Datum: the line through two M4 clamping screws, 45 mm apart.

- The blade forms ten sample wells in an agarose gel, each for at least 50 microlitres.
- It lies against a flat bar and is clamped by the screws' 8 mm heads. It must slide up by 2 mm or more once they are loosened.
- The tray's floor is 23.25 mm below the datum. At the lowest setting 1 mm of gel must remain under the wells, without measuring.
- The gel is 5 mm thick, at times 7 mm, and must not touch the blade between the teeth.
- The tray is 100 mm wide at its floor and widens 1° a side. Its top is 8.75 mm above the datum.
- Drawing it from the gel takes under 2 N.
- Hot agarose, then washing at 60 °C; 5,000 a year.

Well volume sets the thickness. Ten teeth at 9.4 mm pitch, each 7.4 mm wide, make a row 92 mm wide with 2 mm of gel between wells. At 4 mm deep, a 2 mm blade gives 7.4 x 4 x 2 = 59 microlitres; 1.5 mm would give only 44.

The teeth end 22.25 mm below the screws, which leaves the 1 mm of gel. Two upright slots, 4.4 mm wide and 6.5 mm long, hang on the screws by their upper ends, so the lowest setting is a hard stop. They allow 2.5 mm of lift.

The teeth are 9.5 mm long. The solid body therefore starts 10.5 mm above the tray's floor, clear of even a 7 mm gel. It is 99 mm wide, about 0.7 mm short of the tray's wall on each side.

The blade is PC, moulded flat and drawn across its thickness, with 1° of draft on every edge. The gate is on the top edge, away from the teeth.

The part in build123d (millimetres):

```python
"""Blue blade."""

from build123d import *

DRAFT = 1
SCREW_Y = 22.5
SCREW_D = 4
BLADE_L = 99
BLADE_H = 29
BLADE_TOP = 6.75
BLUE_T = 2
TEETH, TOOTH_PITCH, TOOTH_W, TOOTH_H = 10, 9.4, 7.4, 9.5
BLADE_UP = 2.5  # setting range from the lower stop, at which 1 mm of gel is left under the teeth
FOOTED = (Align.CENTER, Align.MIN)
thickness = BLUE_T

with BuildPart() as blade:
    with BuildSketch(Plane.XY.offset(thickness)):
        with Locations((0, BLADE_TOP)):
            RectangleRounded(BLADE_L, BLADE_H - TOOTH_H, 0.8, align=(Align.CENTER, Align.MAX))
        with Locations((0, BLADE_TOP - BLADE_H)), GridLocations(TOOTH_PITCH, 0, TEETH, 1):
            RectangleRounded(TOOTH_W, TOOTH_H + 1, 0.3, align=FOOTED)
        with Locations((0, -BLADE_UP / 2)), GridLocations(2 * SCREW_Y, 0, 2, 1):
            SlotOverall(SCREW_D + BLADE_UP, SCREW_D + 0.4, rotation=90, mode=Mode.SUBTRACT)
    extrude(amount=-thickness)
    draft(blade.faces().filter_by(lambda face: abs(face.normal_at().Z) < 0.1), Plane.XY.offset(thickness), -DRAFT)

result = blade.part
```
